The top of a robot cart is closed by two loose covers, fitted after the arm is in place. This is the right one. Datum: the arm's axis at the deck's surface; x right, y rearward.

- It meets the left cover along x = 0.
- The arm's foot wears a fixed rubber ring, 115 mm in diameter, at deck level. The arm turns above it.
- Outside, it ends at the rim of the cart's shells, a smooth curve whose inside is 152 mm from the middle at its widest.
- It lies on a flat steel frame, 4 mm below the deck's surface. On the right the frame reaches beyond x = 130 near y = 0.
- A hood's M4 screw passes through it into the frame at (42, 81).
- Technicians lift it off often; the outer side should come free without tools.
- White, wiped daily. 300 a year.

With the arm already standing, the cover must come in from the side, so its cut-out for the arm is a half circle open at x = 0. At 123 mm it leaves 4 mm round the rubber ring.

The frame lies 4 mm down, so 4 mm ABS sheet finishes flush with the deck. A flat outline at 300 a year is routed from sheet; no mould is needed.

The edge stays about 0.9 mm inside the rim and a little more toward the rear, so the cover drops in past the formed shells. At the middle it stops 0.2 mm short of the joint.

The hood's screw holds the rear, through a 4.5 mm hole. For the outer side, a pocket 8.1 mm wide and 2 deep in the underside at (112, −6) takes a magnet that grips the steel frame.

The model, in build123d:

```python
"""Right deck cover."""

import functools
import math
from bisect import bisect
from collections import namedtuple
from build123d import *

DECK_Z, DECK_TILT = 978, 15  # the deck, and the first axis with it, leans toward the bed
HEAD_CABLE = 12
SHELL_WALL, PARTING_Y, SEAM_GAP, SHELL_DRAFT, HEM_Z, REAR_FULLNESS = 3.5, 28, 0.1, 2.2, 130, 2.5
TRUNK = [(HEM_Z, 231, -253, 234, 3.3), (160, 247, -260, 239, 3.1), (200, 247, -257, 241, 3.1), (260, 225, -249, 235, 3.1), (330, 189, -230, 212, 3.3),
         (400, 158, -204, 173, 3.6), (480, 127, -172, 130, 3.8), (560, 102, -143, 102, 4), (640, 90, -122, 93, 4.2), (720, 89, -113, 90, 4.4),
         (800, 104, -109, 95, 4.8), (860, 121, -111, 105, 4.7), (920, 132, -115, 113, 4.3), (DECK_Z, 132, -119, 117, 4.3)]
REAR_CORNERS = [(HEM_Z, 4.6), (160, 2.8), (200, 1.2), (260, 0.3), (330, 0)]  # height, fullness added toward the back, where the skirt covers the rear casters
LEAN_SPAN = (815, 930)  # over these heights the sections tip over to lie along the deck
LOBES = [(780, 76), (860, 113), (900, 134), (930, 149), (950, 156), (965, 158), (DECK_Z, 158)]  # height, half width of the deck's side lobes
LOBE_FRONT, LOBE_REAR, NOSE = (78, 3.2), (44, 2.2), (104, 126, 2.1)  # depth and fullness; the nose's half width first
SHOULDER_DROP, WING_X, SHOULDER_SLOPE, SHOULDER_ROUND, RIM_ROUND = (24, 15), 130, 1.7, 30, (2.5, 9)
SHIELD_FOOT, SHIELD_SIZE, SHIELD_BEVEL, SHIELD_DEPTH = 783, (110, 150), 12, [(780, 11), (865, 10), (915, 8), (DECK_Z, 7)]
DECK_T = 4
DECK_GAP = 0.9
DECK_HOLE = 123
CONDUIT_AT = (-82, 72)
HOOD_SCREWS = [(-42, 81), (42, 81)]
DECK_MAGNET = (112, -6)
MAGNET = (8, 2)
CLEARANCE = {3: 3.4, 4: 4.5, 5: 5.5, 6: 6.6, 8: 9}
HANGING = (Align.CENTER, Align.CENTER, Align.MAX)
UP, DOWN = Vector(0, 0, 1), Vector(0, 0, -1)
Holes = namedtuple("Holes", "places d depth tap tap_depth sink ream pitch point", defaults=(0, 0, 0, False, 0, False))


def through_face(points, z, way=DOWN):
    return [(Vector(x, y, z), way) for x, y in points]


def drill(*patterns):
    """Cuts hole patterns into the part that is being built."""
    for holes in patterns:
        with Locations(*[Plane(at, z_dir=-way) for at, way in holes.places]):
            Cylinder(holes.d / 2, holes.depth, align=HANGING, mode=Mode.SUBTRACT)
            if holes.sink:
                with Locations((0, 0, 1)):
                    Cone(holes.d / 2, holes.sink / 2 + 1, (holes.sink - holes.d) / 2 + 1, align=HANGING, mode=Mode.SUBTRACT)
            if holes.ream or holes.point:
                with Locations((0, 0, -holes.depth)):
                    Cone(0, holes.d / 2, 0.3 * holes.d, align=HANGING, mode=Mode.SUBTRACT)
            if holes.tap:
                Cylinder(holes.tap / 2, holes.tap_depth, align=HANGING, mode=Mode.SUBTRACT)


DECK = Pos(0, 0, DECK_Z) * Rot(DECK_TILT, 0, 0)


def along(rows, z):
    """The values of a table at height z, on smooth curves through its rows."""
    k = min(max(bisect([row[0] for row in rows], z) - 1, 0), len(rows) - 2)
    before, a, b, after = rows[max(k - 1, 0)], rows[k], rows[k + 1], rows[min(k + 2, len(rows) - 1)]
    step, values = b[0] - a[0], []
    t = (z - a[0]) / step
    for i in range(1, len(a)):
        left, mid, right = [(q[i] - p[i]) / (q[0] - p[0]) if q is not p else None for p, q in ((before, a), (a, b), (b, after))]
        start = mid if left is None else (left * step + mid * (a[0] - before[0])) / (b[0] - before[0])
        end = mid if right is None else (right * step + mid * (after[0] - b[0])) / (after[0] - a[0])
        start = start if left is not None else 2 * mid - end
        inside = (1 + 2 * t) * (1 - t) ** 2 * a[i] + t * (1 - t) ** 2 * step * start + t * t * (3 - 2 * t) * b[i] + t * t * (t - 1) * step * end
        values.append(a[i] + start * (z - a[0]) if t < 0 else b[i] if t > 1 else inside)
    return values


def ease(t):
    t = min(max(t, 0), 1)
    return t * t * (3 - 2 * t)


def blend(a, b, size):
    """The larger of two radii, with the corner between them rounded over size."""
    return max(a, b) + max(size - abs(a - b), 0) ** 3 / (6 * size * size)


def lean(level):
    return math.tan(math.radians(DECK_TILT)) * ease((level - LEAN_SPAN[0]) / (LEAN_SPAN[1] - LEAN_SPAN[0]))


@functools.cache
def row_sizes(level):
    return (*along(TRUNK, level), along(LOBES, max(level, LOBES[0][0]))[0], lean(level))


def skin(level, angle, side):
    """The outer skin on the section at that level: angle 0 is the middle of the front (side -1) or rear (side 1), 90 the seam."""
    half, front, rear, fullness, lobe, slope = row_sizes(level)
    depth = PARTING_Y - front if side < 0 else rear - PARTING_Y
    way = math.atan2(half * math.sin(math.radians(angle)), depth * math.cos(math.radians(angle)))
    sin, cos = math.sin(way), math.cos(way)
    oval = lambda w, d, n: (abs(sin / w) ** n + abs(cos / d) ** n) ** (-1 / n)
    below = DECK_Z - level
    if side > 0:
        r = blend(oval(half, depth, REAR_FULLNESS + along(REAR_CORNERS, level)[0] * cos ** 2), oval(lobe, *LOBE_REAR), 30)
    else:
        r = oval(half, depth, fullness)
        if level > SHIELD_FOOT - 10:
            plinth, sunk = [blend(oval(*NOSE) - inset, oval(lobe, *LOBE_FRONT), 22) for inset in (0, 0.02 * max(below - 35, 0) ** 2)]
            # The shoulder falls away from the plinth's wall
            drop = SHOULDER_DROP[0] + (SHOULDER_DROP[1] - SHOULDER_DROP[0]) * ease(abs(plinth * sin) / WING_X)
            r = -blend(-r, -plinth - (below - drop) * SHOULDER_SLOPE, SHOULDER_ROUND)
            # The shield is a dished panel with a bevelled edge, half an oval that opens upward; a wing stands at each side of it
            x, z = abs(r * sin), level + slope * (PARTING_Y - r * cos)
            inside = (1 - ((x / SHIELD_SIZE[0]) ** 2.1 + max(1 - (z - SHIELD_FOOT) / SHIELD_SIZE[1], 0) ** 2.1) ** (1 / 2.1)) * (SHIELD_SIZE[1] - 0.5 * min(x, SHIELD_SIZE[0]))
            r = blend(sunk, r - along(SHIELD_DEPTH, z)[0] * ease(inside / SHIELD_BEVEL), 8)
    r -= RIM_ROUND[0] * ease(1 - below / RIM_ROUND[1])
    y = PARTING_Y + side * r * cos
    return Vector(r * sin * (1 - math.tan(math.radians(SHELL_DRAFT)) * r * cos / max(half, lobe)), y, level + slope * y)


def skin_at(level, angle, side):
    """A point of the skin, its outward normal, and the way up along it."""
    point = skin(level, angle, side)
    up = skin(level + 0.5, angle, side) - skin(level - 0.5, angle, side)
    across = skin(level, min(angle + 0.4, 90), side) - skin(level, max(angle - 0.4, -90), side)
    return point, across.cross(up).normalized() * -side, up


@functools.cache
def wall_row(level, side):
    """Points of the outer and of the inner skin from seam to seam. At the hem and the rim both lie in the section's plane."""
    count, outer, inner = 44 if side < 0 else 28, [], []
    for k in range(count + 1):
        point, normal, up = skin_at(level, 90 * k / count, side)
        within = point - normal * SHELL_WALL
        if level <= HEM_Z or level >= DECK_Z - 1e-6:
            square = Vector(0, -lean(level), 1)
            within -= up * ((within - point).dot(square) / up.dot(square))
        for row, p in ((outer, point), (inner, within)):
            shift = PARTING_Y + side * SEAM_GAP - p.Y if k == count else 0
            row.append(p + Vector(0, shift, shift * lean(level)))
    return [[Vector(-p.X, p.Y, p.Z) for p in row[:0:-1]] + row for row in (outer, inner)]


def deck_edge():
    """The right half of the rim's inside, front to rear, in the deck's frame."""
    front, rear = [row[len(row) // 2:] for row in (wall_row(DECK_Z, side)[1] for side in (-1, 1))]
    rim = [(DECK.inverse() * Pos(p)).position for p in front[:-1] + rear[::-1]]
    inward = [Vector(a.Y - b.Y, b.X - a.X).normalized() for a, b in zip([Vector(-rim[1].X, rim[1].Y), *rim], [*rim[1:], Vector(-rim[-2].X, rim[-2].Y)])]
    return [Vector(p.X, p.Y) + way * (DECK_GAP + 0.9 * max(-way.Y, 0)) for p, way in zip(rim, inward)]


def deck_cover_plan(side):
    edge = [Vector(side * max(p.X, 0.2), p.Y) for p in deck_edge()]
    with BuildSketch() as plan:
        with BuildLine():
            for k in range(0, len(edge) - 2, 2):
                ThreePointArc(*edge[k:k + 3])
            Line(edge[-1], edge[0])
        make_face()
        Circle(DECK_HOLE / 2, mode=Mode.SUBTRACT)
        with Locations((side * HOOD_SCREWS[1][0], HOOD_SCREWS[1][1])):
            Circle(CLEARANCE[4] / 2, mode=Mode.SUBTRACT)
        with Locations(CONDUIT_AT):
            Circle(HEAD_CABLE, mode=Mode.SUBTRACT)
    return plan.sketch


side = 1

with BuildPart() as part:
    extrude(deck_cover_plan(side), DECK_T, dir=DOWN)
    drill(Holes(through_face([(side * DECK_MAGNET[0], DECK_MAGNET[1])], -DECK_T, UP), MAGNET[0] + 0.1, MAGNET[1]))

result = part.part
```
